Design the removable nose of an unmanned aircraft's round body. It closes the equipment bay and gives a clean entry to the air at up to 40 m/s. The body's front edge is a circle of 168 mm radius, 300 mm behind the nose's tip. Just ahead of this edge stand six M3 threads, 10 mm from it and 60° apart, the first 30° from the top. An 8 mm air-speed tube comes out on the axis at the tip. Equipment inside reaches a radius of 120 mm from 140 mm behind the tip backwards. Six are needed a year.

A body of revolution suits the round edge, and widens all the way to its rim, so a sheet formed over a plug comes straight off. I use polycarbonate with a finished wall of 1.5 mm: it takes knocks, and a plug is cheap enough for six a year. The sheet must start thicker, since forming stretches it: the nose's surface is 0.25 m2 and its opening 0.089 m2, 2.8 times less, so a sheet clamped at the rim needs 1.5 x 2.8 = 4.2 mm. I take 5 mm, which leaves 1.8 mm on average and some room for uneven thinning, and blow it into a bubble before the plug goes in, to even out the stretch.

Three arcs, each tangent to the last, make most of the outline, and a straight run of 25 mm leads to the rim. The arcs pass through radii of 40 mm at 16 mm from the tip, 101.5 mm at 90 and 166 mm at 275. At 140 mm the inside radius is about 128 mm, which clears the equipment by 8.

Even full ram pressure over the whole front, 980 Pa x 0.089 m2, is only 87 N, so six M3 screws are plenty. Their holes are 3.4 mm and the tube's is 8.2 mm.

CAD program (build123d, mm):

```python
"""Nose cover."""

import math
from build123d import *

SHELL = 1.5
SEAM = 0.09
POD_R = 180
PYLON_W = 85
NOSE_R = 168
NOSE_SEAM = -300
TAIL_SEAM = -1548
PYLON_END = -1845
CROWN_Z = 557
NOSE = [(-16, 40), (-90, 101.5), (-275, 166)]  # x and radius at the ends of its three arcs
BODY = [  # x, radius of the pod, top, half width of the pylon
    (NOSE_SEAM, NOSE_R, NOSE_R, 60), (-350, 172, 172, 60), (-450, 177.5, 177.5, 60), (-580, POD_R, POD_R, 60), (-730, POD_R, POD_R, 60),
    (-800, POD_R, 186, 60), (-875, POD_R, 211, 60), (-940, POD_R, 260, 62), (-990, POD_R, 343, 67), (-1035, POD_R, 428, 73),
    (-1075, POD_R, 485, 78), (-1120, POD_R, 523, 82), (-1200, POD_R, 550, PYLON_W), (-1270, POD_R, CROWN_Z, PYLON_W),
    (TAIL_SEAM, POD_R, CROWN_Z, PYLON_W), (-1580, POD_R, CROWN_Z, PYLON_W), (-1660, 173, CROWN_Z, PYLON_W), (-1735, 140, 549, 75),
    (-1790, 110, 528, 59), (-1820, 90, 508, 48), (PYLON_END, 80, 497, 38)]
ACROSS = Plane.YZ.location


def opposite(place, flat=False):
    """The mirror image of a place, for a piece that is symmetric in its own y, or in its own z if it is flat."""
    plane, across = Plane(place), lambda v: Vector(v.X, -v.Y, v.Z)
    return Plane(across(plane.origin), across(plane.x_dir), across(plane.z_dir) * (-1 if flat else 1)).location


def both(*places, flat=False):
    """The places on the left, then their images on the right."""
    return [*places, *(opposite(place, flat) for place in places)]


def between(rows, x):
    """The row at x, on smooth curves through the given rows that never overshoot them."""
    rates = [[(v - u) / (b[0] - a[0]) for u, v in zip(a, b)] for a, b in zip(rows, rows[1:])]
    slopes = [rates[0], *([2 * p * q / (p + q) if p * q > 0 else 0 for p, q in zip(a, b)] for a, b in zip(rates, rates[1:])), rates[-1]]
    k = sum((x - row[0]) * (rows[1][0] - rows[0][0]) > 0 for row in rows[1:-1])
    h = rows[k + 1][0] - rows[k][0]
    t = (x - rows[k][0]) / h
    return [(1 + 2 * t) * (1 - t) ** 2 * a + t * (1 - t) ** 2 * h * p + t * t * (3 - 2 * t) * b + t * t * (t - 1) * h * q
            for a, b, p, q in zip(rows[k], rows[k + 1], slopes[k], slopes[k + 1])][1:]


def on_pod(x, angle, ahead=1, rows=BODY):
    """A place on the pod's outer face, angle degrees to the left of its top, with z pointing out of it."""
    radius = lambda x: between(rows, x)[0 if angle else 1]
    slope, out = radius(x + 0.5) - radius(x - 0.5), Vector(0, math.sin(math.radians(angle)), math.cos(math.radians(angle)))
    return Plane(Vector(x, 0, 0) + out * radius(x), (Vector(1, 0, 0) + out * slope) * ahead, out - Vector(slope, 0, 0)).location


NOSE_SCREWS = both(*(on_pod(NOSE_SEAM - 0.1, angle, -1) * Pos(-10, 0, 0) for angle in (30, 90, 150)))


def nose_line(inset):
    arcs, start, way = [], Vector(0, 0), Vector(0, 1)
    for end in NOSE:
        arc = Edge.make_tangent_arc(start, way, end)
        start, way = arc @ 1, arc % 1
        arcs.append(Edge.make_three_point_arc(*(arc @ t + (arc % t).cross(Vector(0, 0, -inset)) for t in (0, 0.5, 1))))
    return Wire([*arcs, Edge.make_line(arcs[-1] @ 1, (NOSE_SEAM + SEAM, NOSE_R - inset))])


def wall_section(outer, inner):
    return Face(Wire([*outer.edges(), Edge.make_line(outer @ 1, inner @ 1), *inner.edges(), Edge.make_line(inner @ 0, outer @ 0)]))


with BuildPart() as cover:
    revolve(wall_section(nose_line(0), nose_line(SHELL)), Axis.X)
    with Locations(*NOSE_SCREWS):
        Hole(1.7, 4)
    with Locations(ACROSS):
        Hole(4.1, 4)

result = cover.part
```
